An aluminium cradle lifts a heated plate along two vertical posts that stand 216 mm apart on a cooler base. A ball bushing on the first post guides it. On the second post we need a part that stops the cradle turning about the first, yet never fights its growth; allow for 50 K of warming.

The second post is hardened and ground, 12 mm in diameter. The cradle has a through bore of 21.03 mm there, 30 mm deep. Travel is 10 mm, by hand, and the post passes through the full depth at every height.

When the plate is pressed, up to 160 N act on the cradle midway between the posts, square to the line that joins them. Turning play should stay under 0.3 mrad. The yearly need is 60.

Growth is 216 x 23.5e-6 x 50 = 0.25 mm along the line between the posts. The opening is therefore a slot: 15 mm long on that line, for 1.5 mm of freedom each way, and 12.04 mm across it. The 0.04 mm of play over 216 mm allows 0.19 mrad.

The slot's corners have a radius of 5.5 mm, which leaves 4 mm of flat on each long side. The post touches in the middle of that flat and stays on it as the cradle grows.

Outside, the bush is 21 mm in diameter and 30 mm long, which fills the bore and leaves a thin gap for the adhesive. The thinnest wall, near the slot's ends, is 2.9 mm.

About half of the 160 N arrives here. A round post touches a flat along a line, so the load is 80 / 30 = 2.7 N per mm, or about 110 MPa of contact pressure. Phosphor bronze takes that on a hardened post that moves slowly. The part is turned, then slotted on the mill.

The part in FreeCAD (millimetres):

```python
"""Slot bush. Holds the cradle against turning, and lets it grow along x as it warms."""

import FreeCAD as App
import Part
from FreeCAD import Vector

BUSHING_D, BUSHING_L, POST_D = 21, 30, 12  # ball bushing LM12UU


def about(size, middle=0):
    return middle - size / 2, middle + size / 2


def pad(x, y, z, r=0):
    """A block whose edges along z are rounded."""
    block = Part.makeBox(x[1] - x[0], y[1] - y[0], z[1] - z[0], Vector(x[0], y[0], z[0]))
    if r:
        upright = [e for e in block.Edges if e.BoundBox.XLength < 0.01 and e.BoundBox.YLength < 0.01]
        block = block.makeFillet(r, upright)
    return block


def turned(d, length, edge=0.5):
    """A cylinder about z, with the corners chamfered."""
    body = Part.makeCylinder(d / 2, length)
    return body.makeChamfer(edge, [e for e in body.Edges if isinstance(e.Curve, Part.Circle)])


bush = turned(BUSHING_D, BUSHING_L)
bush = bush.cut(pad(about(POST_D + 3), about(POST_D + 0.04), (0, BUSHING_L), 5.5))

result = bush
Part.show(result)
```
